Customers bolt their tools to this flange at the end of a robot arm, 300 arms a year. They change tools often, so its threads and fits must last.

Tool side: ISO 9409-1-125-6-M10, which means six M10 on a 125 mm circle, a Ø10 locating hole on the same circle, a Ø80 centring recess and a Ø160 rim. Robot side, our datum: the flat output face of a gear unit, Ø116, with a Ø60 spigot 4 mm high and twelve M8 threads, 14 mm deep, on R49, the first at 15°. A 6 mm reamed hole at R49, 30°, sets the angle. Around this face stands the gear unit's housing, Ø158, which does not turn with the flange; its front lies 2 mm behind the datum. The tool face may stand up to 25 mm ahead of the datum, and shorter is better. A tool of 130 kg can have its centre 200 mm ahead and 150 mm aside. The drive's peak torque is 1,000 Nm.

Threads that see many tool changes call for a strong steel, so I turn the flange from 42CrMo4 and blacken it. Both recesses are turned, which keeps the tool true to the gear unit's axis.

Thickness comes from the middle: 8 mm of recess for the tool, 4.5 mm for the gear unit's spigot and 5.5 mm of web between them make 18 mm. The M10 holes are blind, with 12 mm of thread, and end 1.5 mm short of the back. Threads right through would have 1.8 diameters of grip instead of 1.2, but they would open toward the fixed housing, 2 mm behind the flange: a tool screw that reaches more than 20 mm in would strike it, and could jam the axis or shear off. In this steel 1.2 diameters are enough: an M10 screw breaks before they strip. A screw that is too long stops in its hole and leaves the tool loose, so the arm's manual must give 12 mm as the most that a tool screw may reach in.

The twelve M8 heads must lie below the tool face. They sit 9 mm deep and leave 9 mm of steel under them. At 18 kN each and a friction of 0.15 they hold 12 × 18 × 0.15 × 0.049 = 1.6 kNm, against a peak of 1.0. The tool's weight bends the joint with 1,275 N × 0.265 m = 340 Nm, about 1.15 kN on the worst screw. A diamond pin sets the angle and leaves the centring to the spigot.

CAD program (build123d, mm):

```python
"""Tool flange. z points to the tool: the datum, the gear unit's output face, is at z = 192 and the tool face at z = 210."""

import math
from collections import namedtuple
from build123d import *

HAND = 210
LEAD = 1
FIT = 0.02  # clearance of a pilot, off its radius
TIGHT = 0.03
PITCH = {4: 0.7, 5: 0.8, 6: 1, 8: 1.25, 10: 1.5, 12: 1.75, 16: 2}
CLEAR = {4: 4.5, 5: 5.5, 6: 6.6, 8: 9, 10: 11, 12: 13.5, 16: 17.5}
DOWELS = {6: 16, 8: 20, 20: 30}  # ISO 2338 by diameter: length
DRILL_POINT = 140
Reducer = namedtuple("Reducer", "carrier spigot flange circle low seat high back out ratio")
RED6 = Reducer(58, 59, 79, 72, 138, 146, 190, 122, 192, 93)
FLANGE_D, FLANGE_CIRCLE, FLANGE_RECESS, FLANGE_PIN = 160, 125, 80, 10  # ISO 9409-1-125-6-M10
VIEWS = {"X": Plane.YZ, "Y": Plane.XZ, "Z": Plane.XY}
ORIGIN = Location()


def view(axis, level):
    """The sketch plane across an axis, at that coordinate."""
    return VIEWS[axis[-1]].offset(-level if axis[-1] == "Y" else level)


def point(axis, at, level):
    return view(axis, level).from_local_coords((*at, 0))


def sign(side):
    return -1 if side[0] == "-" else 1


def toward(side):
    return Vector(*(sign(side) * (side[-1] == axis) for axis in "XYZ"))


def polar(radius, angle, centre=(0, 0)):
    return centre[0] + radius * math.cos(math.radians(angle)), centre[1] + radius * math.sin(math.radians(angle))


def ring(radius, count, first=0, centre=(0, 0)):
    return [polar(radius, first + 360 * k / count, centre) for k in range(count)]


def outline(*points):
    """A polygon; a third number rounds that corner."""
    with BuildSketch() as sketch:
        Polygon(*[p[:2] for p in points], align=None)
        for u, v, radius in (p for p in points if len(p) > 2 and p[2]):
            fillet(sketch.vertices().sort_by_distance((u, v, 0))[0], radius)
    return sketch.sketch


def slab(axis, sketch, start, end, draft=0, edge=0):
    """A sketch extruded along an axis from one coordinate to another, with draft and a rounded far edge."""
    with BuildPart() as part:
        extrude(sketch, abs(end - start), dir=(0, 0, 1), taper=draft)
        if edge:
            fillet(part.faces().filter_by(Plane.XY).group_by(Axis.Z)[-1].edges(), edge)
    solid = part.part if (end > start) == (axis[-1] != "Y") else part.part.mirror(Plane.XY)
    return solid.moved(view(axis, start).location)


def drum(axis, *profile, centre=(0, 0)):
    """A profile of (radius, coordinate, corner radius) revolved about an axis."""
    flip = -1 if axis[-1] == "Y" else 1
    section = outline(*[(p[0], flip * p[1], *p[2:]) for p in profile])
    with BuildPart() as part:
        revolve(section.moved(Plane.XZ.location), Axis.Z)
    return part.part.moved(view(axis, 0).location * Pos(*centre))


def broken(profile):
    """A turned profile with its chamfers: a third number breaks that corner."""
    points = []
    for before, p, after in zip(profile[-1:] + profile, profile, profile[1:] + profile[:1]):
        for q in (before, after) if len(p) > 2 else (None,):
            share = p[2] / math.dist(p[:2], q[:2]) if q else 0
            points.append(tuple(p[i] + share * (q[i] - p[i]) if q else p[i] for i in (0, 1)))
    return points


def turned(profile):
    return drum("Z", *broken(profile))


Pocket = namedtuple("Pocket", "name side level top outline cutter frame", defaults=(20, ORIGIN))
Seat = namedtuple("Seat", "name side level at d depth cored above lead frame", defaults=(0, 0, LEAD, ORIGIN))
Holes = namedtuple("Holes", "name side level points d depth through tap thread spot above ream frame", defaults=(False, 0, 0, 0, 0, False, ORIGIN))


def tapped(name, side, level, points, size, thread, wall=0, frame=ORIGIN, spot=0, above=0):
    """Tapped holes: blind, or drilled through a wall."""
    core = round(size - PITCH[size] + 0.001, 1) if size != 12 else 10.2
    return Holes(name, side, level, points, core, wall or thread + math.ceil(2 * PITCH[size]), bool(wall), size, thread, spot, above, frame=frame)


def doweled(side, level, at, size=8, pressed=False, wall=0, frame=ORIGIN):
    """The reamed hole of a dowel, which is pressed into one piece and slides into the other; blind, or through a wall."""
    return Holes("dowel hole", side, level, [at], size - TIGHT if pressed else size + FIT, wall or DOWELS[size] / 2 + 2 * (not pressed), bool(wall), ream=True, frame=frame)


def removed(cut):
    """The solids that a feature takes away."""
    if isinstance(cut, Pocket):
        return [slab(cut.side, cut.outline, cut.level, cut.top).moved(cut.frame)]
    r = cut.d / 2
    if isinstance(cut, Seat):
        mouth = [(r, -cut.lead), (r + cut.lead + cut.above, cut.above)] if cut.lead else [(r, cut.above)]
        profile, points = [(0, -cut.depth), (r, -cut.depth), *mouth, (0, cut.above)], [cut.at]
    else:
        end, points = cut.depth + cut.through, cut.points
        profile = [(0, -end - (0 if cut.through else r / math.tan(math.radians(DRILL_POINT / 2)))), (r, -end)]
        if cut.tap and cut.thread < cut.depth:
            profile += [(r, -cut.thread), (cut.tap / 2, -cut.thread)]
        elif cut.tap:
            profile = [(0, -end), (cut.tap / 2, -end)]
        r, top = profile[-1][0], cut.above + (0 if cut.spot else 1)
        profile += [(r, 0), (cut.spot / 2, 0), (cut.spot / 2, top), (0, top)] if cut.spot else [(r, top), (0, top)]
    shape = drum("Z", *profile)
    return [shape.moved(cut.frame * facing(cut.side, p, cut.level)) for p in points]


def facing(side, at, level, turn=0):
    """A place on a face: z points out of it, x along the first axis of its sketch."""
    return Plane(point(side, at, level), VIEWS[side[-1]].x_dir, toward(side)).location * Rot(0, 0, turn)


def machine(cuts):
    """Takes the features off the part that is being built: faces and seats one by one, then the holes."""
    for cut in cuts:
        if not isinstance(cut, Holes):
            add(removed(cut), mode=Mode.SUBTRACT)
    if holes := [solid for cut in cuts if isinstance(cut, Holes) for solid in removed(cut)]:
        add(holes, mode=Mode.SUBTRACT)


CARRIER_6_RING = ring(49, 12, 15)
CARRIER_DOWEL = {1: polar(124, 50), 2: (0, -108), 3: (0, -86), 4: (84, 0), 5: (48, 0), 6: polar(49, 30)}
TOOL_FLANGE_PROFILE = [(0, RED6.out + 4.5), (30, RED6.out + 4.5), (30, RED6.out, LEAD), (FLANGE_D / 2 - FIT, RED6.out, LEAD), (FLANGE_D / 2 - FIT, HAND, LEAD),
                       (FLANGE_RECESS / 2, HAND, 0.5), (FLANGE_RECESS / 2, HAND - 8), (0, HAND - 8)]
TOOL_FLANGE_CUTS = [Holes("carrier screws", "+Z", HAND - 9, CARRIER_6_RING, CLEAR[8], HAND - 9 - RED6.out, True, spot=14, above=9),
                    tapped("tool screws", "+Z", HAND, ring(FLANGE_CIRCLE / 2, 6, 0), 10, 12),  # blind, so that no screw reaches the fixed housing behind
                    Holes("pin hole", "+Z", HAND, [polar(FLANGE_CIRCLE / 2, 90)], FLANGE_PIN, 12, ream=True),
                    doweled("+Z", HAND, CARRIER_DOWEL[6], 6, True, HAND - RED6.out)]
casting = turned(TOOL_FLANGE_PROFILE)
cuts = TOOL_FLANGE_CUTS

with BuildPart() as part:
    add(casting)
    machine(cuts)

result = part.part
```
